A gear motor stands on a steel plate above the base of a mill, and two of these legs carry the plate.

Measured from the machine's centre plane:
- Foot: on a flat steel rail, outer edge 322 mm out, with the rail's edge at 330 mm.
- Head: under the level plate, 424 mm above the rail, outer edge 115 mm out. The plate's edge is at 118 mm.
- One M12 bolt comes through the plate 90 mm out and 30 mm forward of the leg's middle. Its nut and 24 mm washer must stay within reach of a spanner from the centre.

Loads on each leg: half of a 58 kg gear motor, centred about 200 mm behind the leg, and up to 90 N m of sideways bending from the drive torque. The joints are permanent. Make 400 a year.

The foot and head positions set a lean of 26° and a length of 472 mm. Rail and plate are both level, so the two ends are parallel saw cuts at 26°.

A 100 x 50 x 5 mm channel in S235, with its web outward, is open toward the centre. The bolt's nut sits between the flanges, where a spanner reaches it, and its washer clears the nearer flange by 3 mm.

The channel's 100 mm width lies along the machine, where the motor overhangs. Half of 58 kg at 200 mm is 57 N m, or 2 MPa. The drive torque bends the leg the weak way: 90 N m on 6,300 mm³ is 14 MPa. Both are far below the steel's 235 MPa. The ends are welded to rail and plate, then painted. At the head, the flange nearer the bolt is welded on its outside only, as a 4 mm bead inside it would reach 1 mm under the washer.

CAD program (FreeCAD, mm):

```python
"""Drive leg, drawn upright: z runs along the leg from the foot's outer edge, y from the web to the open side, x along the machine."""

import FreeCAD as App
import Part
from FreeCAD import Vector
from math import cos, radians, tan

CHANNEL = CHANNEL_W, CHANNEL_H, CHANNEL_T = 100, 50, 5  # rolled channel without its root radii
BEAM_Z = 550
STAND_LEAN = 26
BLOCK_H = 67
AXIS_Z = BEAM_Z + BLOCK_H
REDUCER_H = 130
PLATE_T = 10
SHIM_T = 3
PLATE_Z = AXIS_Z - REDUCER_H - SHIM_T - PLATE_T
STAND_L = (PLATE_Z - CHANNEL_H) / cos(radians(STAND_LEAN))
length = STAND_L
start = STAND_LEAN
end = STAND_LEAN
size = CHANNEL

w, h, t = size
profile = Part.makePolygon([
    Vector(-w / 2, 0, 0),
    Vector(-w / 2, h, h * tan(radians(start))),
    Vector(-w / 2, h, length + h * tan(radians(end))),
    Vector(-w / 2, 0, length),
    Vector(-w / 2, 0, 0),
])
p = Part.Face(profile).extrude(Vector(w, 0, 0))
p = p.cut(Part.makeBox(w - 2 * t, h, length + h, Vector(-w / 2 + t, t, 0)))

result = p
Part.show(result)
```
